Each of a small quadcopter's four motors is gripped only at its lower end. Design the piece that steadies the upper end and damps its buzz.

Datum: floor of the cup round the motor, on the motor's axis; mm.
- Motor can: steel, 6.0 across, runs right through the cup, and gets warm.
- Cup: bore 7.9 at the floor and 8.0 near the top, 2.2 deep. A cap is screwed across its rim afterwards. The two bosses for its screws, opposite each other, stand up to 0.25 into the bore over its full depth.
- The piece is laid in first; the motor is then pushed down through it by hand press.
- Side load in a crash: motor and propeller weigh 1.9 g, so a hundredfold knock is 1.9 N.
- Rotor speed: up to 37,000 rpm.

Four to a craft makes 800,000 a year.

A gap of 1 mm between a warm, buzzing can and a plastic cup calls for a soft ring that stands heat. Silicone does both, and compression moulding suits so small and plain a ring.

Free, the ring is 5.76 mm inside and 8.24 mm outside. Fitted, it is squeezed by at least 0.12 mm on each face, so it touches can and cup all round without glue, in spite of small errors in either.

It is 1.5 mm high, 0.7 mm short of the rim, because squeezed silicone has to swell somewhere and should not lift the cap. Silicone changes shape but hardly shrinks, and the cup holds only 47 mm³ round the can up to its rim. A ring 2.0 mm high would be 50 mm³; it would rise over the rim and press on the cap, worst at the two bosses, where the gap is only 0.75 mm. At 1.5 mm the ring is 36 mm³. Its section of 1.63 mm² just fits even the 0.75 x 2.2 = 1.65 mm² beside a boss, and any excess there can move sideways into the wider gap.

Two edges are bevelled for assembly. The lower outer edge leads the ring into the cup. The upper inner edge opens by 0.5 mm over 0.8 mm, so that the can enters without pushing the ring down or rolling it.

The part in CadQuery (millimetres):

```python
"""Motor collar. Squeezed between the can and the cup."""

import cadquery as cq

MOTOR_D = 6
COLLAR_SQUEEZE = 0.12  # on each face
CUP_BORE_R = 4
CUP_Z = 14.5
CUP_FLOOR_Z = 12.3

# The squeezed silicone swells into the 0.7 left under the cup's rim
high, inner, outer = CUP_Z - CUP_FLOOR_Z - 0.7, MOTOR_D / 2 - COLLAR_SQUEEZE, CUP_BORE_R + COLLAR_SQUEEZE
result = (
    cq.Workplane("XZ")
    .polyline([(inner, 0), (outer - 0.2, 0), (outer, 0.3), (outer, high), (inner + 0.5, high), (inner, high - 0.8)])
    .close()
    .revolve(360, (0, 0, 0), (0, 1, 0))
)
```
